We need the piece that closes the back of a punch-down network jack and keeps its wire block from moving. Datum: middle of the plug face's lower edge; y rearward, z up.

The housing's roof is 18 wide and ends at y 28, underside z 15.2, top z 16.3. Below it a circuit board, z 13 to 14, ends at y 28 too. On the roof stand two barbs at x ±6.8, 2.2 wide, 0.6 high, y 22.9 to 25.3. A gate stub of 0.9 x 1.4 may stand proud of the roof's end at x 7.75, z 14 to 15.4.

The block's heel is 15.8 wide and ends at y 28.6, below z 13. Its shelf, underside z 8.9, starts at y 26.5 over a gap at least 7.4 wide. A 5 mm cable leaves below that gap, lying on a saddle at z -1.2, y 27.2 to 28.2.

While wires are punched the jack lies on its roof; the housing's own support there is at z 19.4, y 16 to 18. Stay ahead of y 35. Indoors, V-0, 2,000,000 a year.

The cover must snap on, support the block and stand on the bench under the tool's blow. I mould it in PC-ABS V0, tough enough for the snap. The mould opens along the feet, and one slide leaves the blind pockets for the barbs.

Two feet 4.4 wide lie on the roof. Pockets 0.7 deep clear the 0.6 barbs and leave 1.1 of foot above. A rib on each foot rises to z 19.2, close to the housing's support at 19.4, so the jack lies nearly level.

Inside, a ledge under the shelf holds the block up, and a lip reaches under the roof. Two crush ribs stand up to 0.1 into the heel's place and take up its play. A recess clears the gate stub. The jaw ends at z 3.5, 4.7 from the saddle, so a 5 mm jacket is squeezed by 0.3. Two small tabs stand on the back. The snap force is still to be tested.

The part in CadQuery (millimetres):

```python
"""Rear cover."""

import cadquery as cq

WALL, EDGE_R, PLAY, DRAFT = 1.1, 0.3, 0.1, 0.6
BODY_W = 18
ROOF_Z, ROOF_END = 16.3, 28
RAIL_W = 1.7
BARB_W = 2.2
BARB_L = 2.4
BARB_H = 0.6
BARB_Y = 22.9
COVER_T, COVER_Z, COVER_TOP = 1.7, 7.8, 16.6
COVER_Y = ROOF_END + PLAY
COVER_END = COVER_Y + COVER_T
FOOT_W, FOOT_Y, FOOT_Z = 4.4, 21.3, 18.1
FEET_X = (-(BODY_W - FOOT_W) / 2, (BODY_W - FOOT_W) / 2)
RIB_W, RIB_Y, RIB_H, RIB_R, END_R = 1.8, 21.9, 1.1, 0.45, 0.2
TAB_W, TAB_X, TAB_L, TAB_Z, TAB_H = 2, 7.7, 1.6, 9.7, 2.7
LEDGE_W, LEDGE_Y, LIP_W, LIP_L = 7.3, 26.7, 8, 1.4
JAW_Y, JAW_Z, CRUSH_R = 27.3, 3.5, 0.3
BOARD_T = 1
BOARD_Z = 13
BOARD_TOP = BOARD_Z + BOARD_T
BAND_END = 28.6
ROW_X = 6.2
HEEL_W = 15.8
HOUSING_GATE_W = 0.9
HOUSING_GATE_H = 1.4
STUB_ROOM = 0.2
HOUSING_GATE_X = (BODY_W + HOUSING_GATE_W) / 2 - RAIL_W


def across(y):
    """The sketch plane (x, z) at a depth behind the face; it extrudes toward the front."""
    return cq.Workplane("XZ", origin=(0, y, 0))


def level(z):
    return cq.Workplane("XY", origin=(0, 0, z))


def both(u):
    return (-u, u)


def rects(plane, width, low, high, at=(0,)):
    """Rectangles of one width from low to high, centred on each place."""
    return plane.pushPoints([(u, (low + high) / 2) for u in at]).rect(width, high - low)


def rounded(plane, width, low, high, radius):
    """Rectangles on both feet, with their top corners rounded."""
    profile = (
        cq.Sketch()
        .push([(u, (low + high) / 2) for u in FEET_X])
        .rect(width, high - low)
        .reset()
        .vertices(">Y")
        .fillet(radius)
    )
    return plane.placeSketch(profile)


def barb_pockets():
    # Blind pockets in the soles of the cover's feet
    return rects(
        level(ROOF_Z), BARB_W + 2 * PLAY, BARB_Y, BARB_Y + BARB_L + PLAY, FEET_X
    ).extrude(BARB_H + PLAY)


crest = FOOT_Z + RIB_H

# Back plate, with the ends of the feet and their ribs
cover = (
    rects(across(COVER_END), BODY_W, COVER_Z, COVER_TOP)
    .extrude(COVER_T)
    .union(rounded(across(COVER_END), FOOT_W, COVER_TOP, FOOT_Z, EDGE_R).extrude(COVER_T))
    .union(rounded(across(COVER_END), RIB_W, FOOT_Z, crest, RIB_R).extrude(COVER_T))
    .edges(">Y")
    .edges("not <Z")
    .fillet(END_R)
)

# Two ribbed feet lie on the roof; with the housing's own support they take the punch's blow
feet = (
    rounded(across(COVER_Y), FOOT_W, ROOF_Z, FOOT_Z, EDGE_R)
    .extrude(COVER_Y - FOOT_Y, taper=DRAFT)
    .edges("<Y")
    .fillet(END_R)
)
ribs = (
    rounded(across(COVER_Y), RIB_W, FOOT_Z - EDGE_R, crest, RIB_R)
    .extrude(COVER_Y - RIB_Y, taper=DRAFT)
    .edges("<Y")
    .edges("not <Z")
    .fillet(EDGE_R)
)
cover = cover.union(feet).union(ribs).cut(barb_pockets())

# Recesses for the block's heel and the stub of the housing's gate, ledge under the block's shelf and lip under the roof
heel = rects(
    across(BAND_END + PLAY), HEEL_W + 2 * PLAY, COVER_Z, BOARD_Z + PLAY
).extrude(WALL)
stub = rects(
    across(BAND_END + PLAY),
    HOUSING_GATE_W + 2 * STUB_ROOM,
    BOARD_TOP - STUB_ROOM,
    BOARD_TOP + HOUSING_GATE_H + STUB_ROOM,
    [HOUSING_GATE_X],
).extrude(WALL)
ledge = (
    rects(across(BAND_END + PLAY), LEDGE_W, COVER_Z, COVER_Z + WALL)
    .extrude(BAND_END + PLAY - LEDGE_Y)
    .edges("<Y and >Z")
    .chamfer(EDGE_R)
)
lip = (
    rects(across(COVER_Y), LIP_W, BOARD_TOP + PLAY, ROOF_Z - WALL - PLAY)
    .extrude(LIP_L)
    .edges("<Y and >Z")
    .chamfer(EDGE_R)
)
cover = cover.cut(heel).cut(stub).union(ledge).union(lip)

# Two crush ribs press the block forward, and a jaw pinches the cable against the saddle below it
crush_ribs = (
    level(COVER_Z)
    .pushPoints([(x, BAND_END - PLAY + CRUSH_R) for x in both(ROW_X)])
    .circle(CRUSH_R)
    .extrude(BOARD_Z + PLAY - COVER_Z)
)
jaw = (
    rects(across(BAND_END + PLAY), LEDGE_W, JAW_Z, COVER_Z)
    .extrude(BAND_END + PLAY - JAW_Y)
    .edges("<Y and <Z")
    .chamfer(EDGE_R)
)
cover = cover.union(crush_ribs).union(jaw)

# A tab on the back at each side
tabs = rects(across(COVER_END), TAB_W, TAB_Z, TAB_Z + TAB_H, both(TAB_X)).extrude(-TAB_L)
cover = cover.union(tabs)

result = cover
```
